Where a guitar's 3 mm back meets its 2 mm treble side, the edge alone is too narrow to glue. A lining inside the corner widens it and holds the ends of the back's braces.

- Datum: centreline at the tail, y toward the neck, z = 0 at the back's inner face; mm.
- Side's outer face, corners (x, y, radius): (0, 0), (62, 0, 250), (152, 40, 112), (207, 162, 145), (100, 304, 37), (126, 364, 87), (137, 419, 27), (25.5, 392, 36), (25.5, 448.5).
- The tail block ends at x = 28. The neck block fills x below 41 from y = 396 on.
- Four braces run straight across at y = 93, 180, 267 and 354. Their ends are 7 wide and 5 high, and also locate the back while it is glued.
- Screw cleats on the side reach down to z = 14.5.
- Yearly need: 6,000, for heated and unheated rooms.

The hard place is the horn: inside a 27 mm corner and a 2 mm side, a solid strip has to bend to little more than 20 mm. I build the lining from eight 0.5 mm veneers, steamed and glued up in a form, which makes a 4 mm plywood strip that keeps its curve. Its inner face has a 21 mm radius there.

It adds its 4 mm to the gluing width. At 12 high it leaves 2.5 under the screw cleats and 7 of solid wood over each brace end.

The four notches are 7.1 wide and 5 deep, which gives 0.05 for glue on each flank. They run right through to the side, so the cutter's round corners fall outside the wood and the brace ends need no rounding.

The strip stops about 1 mm short of the tail block and 2 mm short of the neck block, so its length needn't be fitted by hand.

The part in CadQuery (millimetres):

```python
"""Treble back lining.

It is drawn as it sits in the upright guitar, whose tail is a strap button's height, 10, above the origin.
X is the brief's x, Z - 10 is its y, and 82 - Y is its z: the glue face lies at Y = 82, and the lining rises from it toward -Y.
"""

import math
import cadquery as cq

SCALE, NUT_Y = 648, 824
BOARD_L, NUT_W, BOARD_END_W = 463, 42, 53
JOINT_Y = NUT_Y - SCALE * (1 - 2 ** (-15 / 12))
JOINT_X = (NUT_W + (BOARD_END_W - NUT_W) * (NUT_Y - JOINT_Y) / BOARD_L) / 2
LOWER_BOUT = [(0, 0, 0), (62, 0, 250), (152, 40, 112), (207, 162, 145), (100, 304, 37)]
TREBLE_HORN = [(126, 364, 87), (137, 419, 27), (JOINT_X, 392, 36), (JOINT_X, JOINT_Y, 0)]
DEPTH = 85
PLATE_T, SIDE_T = 3, 2  # top and back are flat, not domed
LINING_T, LINING_H = 4, 12
LINING_SHORT = 55  # of the side's end at the neck
TAIL_W = 56
GLUE = 0.05
BRACE_W = 7
TUCK_H = 5
BACK_BRACE_Y = [93 + 87 * k for k in range(4)]
BUTTON_H = 10


def rounded(corners):
    """The bends at corners (x, y, radius), as [centre x, centre y, radius, heading in, heading out]. A right turn has a negative radius."""
    bends, heading = [], 0
    for (x, y, r), (next_x, next_y, _) in zip(corners[1:], corners[2:]):
        turn = math.remainder(math.atan2(next_y - y, next_x - x) - heading, math.tau)
        out = heading + turn
        r = math.copysign(r, turn)
        k = r / (1 + math.cos(turn))
        bends.append([
            x - k * (math.sin(heading) + math.sin(out)),
            y + k * (math.cos(heading) + math.cos(out)),
            r, heading, out,
        ])
        heading = out
    return bends


def lining_path():
    """The bends of the body's outline, with the first and last cut short where the lining ends."""
    bends = rounded(LOWER_BOUT + TREBLE_HORN)
    inset = SIDE_T + LINING_T / 2
    tail, neck = bends[0], bends[-1]
    tail[3] += (TAIL_W / 2 + 1 - tail[0]) / (tail[2] - inset)
    neck[4] -= (LINING_SHORT - (JOINT_Y - neck[1])) / (neck[2] - inset)
    return bends


def arc(bend, inset):
    """Start, middle and end of a bend, moved inward by inset."""
    x, y, r, start, end = bend
    return [
        (x + (r - inset) * math.sin(a), y - (r - inset) * math.cos(a))
        for a in (start, (start + end) / 2, end)
    ]


def strip(plan, bends):
    """The plan of a strip that is bent along the inside of the sides."""
    plan = plan.moveTo(*arc(bends[0], SIDE_T + LINING_T)[0])
    for bend in bends:
        start, middle, end = arc(bend, SIDE_T)
        plan = plan.lineTo(*start).threePointArc(middle, end)
    for bend in reversed(bends):
        start, middle, end = arc(bend, SIDE_T + LINING_T)
        plan = plan.lineTo(*end).threePointArc(middle, start)
    return plan.close()


# A solid lining: eight 0.5 veneers, steamed and glued up in a form.
glue_face = cq.Workplane("XZ", origin=(0, DEPTH - PLATE_T, BUTTON_H))
lining = strip(glue_face, lining_path()).extrude(LINING_H)

# Its notches take the braces' ends, and so locate the plate.
notches = (
    glue_face
    .pushPoints([(150, y) for y in BACK_BRACE_Y])
    .rect(300, BRACE_W + 2 * GLUE)
    .extrude(TUCK_H)
)

result = lining.cut(notches)
```
